- Closes the upright face between a truck's entry step and the driver's floor, in front of an oil tank.
- Datum: x from the side wall's face, y rearward from the step's rear edge, z up from the step's top.
- The step's rear edge runs along y 0 to x 216, then slants forward to x 343, y -169.
- The floor hatch lies on top, its underside at z 164. Its front edge runs along y -9 to x 211, then slants to x 336, y -174.
- The tank's front face is at y 3.
- The side wall takes two M6 screws at y -29, z 38 and 128, with lock nuts on its far side.
- A person's foot may put 1.2 kN on the top edge.
- Step and riser come out together to reach the tank, from the step's side only.
- Dry, indoors; 250 a year.

One folded sheet can follow both the straight and the slanting edge, so no corner needs a weld. I use 3 mm DC01, laser-cut and bent twice on the brake with a 6 mm inside radius.

The sheet is 164 mm high and fills the space from step to hatch. Its straight face lies at y -6.5 to -3.5. That is under the hatch's edge and 6.5 mm clear of the tank. The second bend, of about 53°, turns it along the slant.

At the wall a tab 40 mm long is folded forward, toward the step. Its two 6.6 mm holes therefore face the person who removes the screws. But the lock nuts lie loose behind the wall and must be held there, so the screws can't be undone from the step's side only. That misses the brief. The 5 mm wall must be tapped M6 in place of its clearance holes, the nuts left out and the screws put in with medium thread lock; the riser stays as it is. The lower edge is plain, for a weld to the step, so the two come out as one piece.

A 1.2 kN load over 100 mm of the top edge gives 1,200 / (100 x 3) = 4 MPa. The cut edges are chamfered 0.3 mm, since hands and shoes touch them.

The part in CadQuery (millimetres):

```python
"""Riser, in the truck's coordinates: the brief's datum lies at x -435, y 237, z 382, and its axes point the same way."""

import math

import cadquery as cq

WALL, TREAD, HATCH = (-440, -435), (378, 382), (546, 550)
RISER = [(WALL[1] + 1.5, 192), (WALL[1] + 1.5, 232), (-222, 232), (-93, 63)]
STEP_SCREWS = [(208, 420), (208, 510)]
EDGE_BREAK = 0.3      # on the cut edges of plates and covers that a hand meets
CLEARANCE = {6: 6.6}
THICKNESS, BEND_RADIUS = 3, 6

height = HATCH[0] - TREAD[1]
middle = (TREAD[1] + HATCH[0]) / 2

# Sheet bent along its middle line, with an inside radius at each corner
slope = math.atan2(RISER[2][1] - RISER[3][1], RISER[3][0] - RISER[2][0])
mitres = [(-1, 0), (-1, 1), (math.tan(slope / 2), 1), (math.sin(slope), math.cos(slope))]
outer = [(x + u * THICKNESS / 2, y + v * THICKNESS / 2) for (x, y), (u, v) in zip(RISER, mitres)]
inner = [(x - u * THICKNESS / 2, y - v * THICKNESS / 2) for (x, y), (u, v) in zip(RISER, mitres)]

riser = (
    cq.Workplane("XY", origin=(0, 0, TREAD[1]))
    .polyline(outer + inner[::-1])
    .close()
    .extrude(height)
)
for corners, radius in ((outer, BEND_RADIUS + THICKNESS), (inner, BEND_RADIUS)):
    for x, y in corners[1:3]:
        riser = riser.edges(cq.selectors.NearestToPointSelector((x, y, middle))).fillet(radius)

screw_holes = (
    cq.Workplane("YZ", origin=(WALL[1], 0, 0))
    .pushPoints(STEP_SCREWS)
    .circle(CLEARANCE[6] / 2)
    .extrude(THICKNESS)
)
riser = riser.cut(screw_holes)

# The sheet's outline on both sides, on round the bends
outline = riser.faces("|Z").edges().filter(lambda e: e.Length() > THICKNESS + 0.1).vals()
for x, y in (RISER[0], RISER[-1]):
    end = riser.faces(cq.selectors.NearestToPointSelector((x, y, middle)))
    outline += end.edges("|Z").vals()

result = riser.newObject(outline).chamfer(EDGE_BREAK)
```
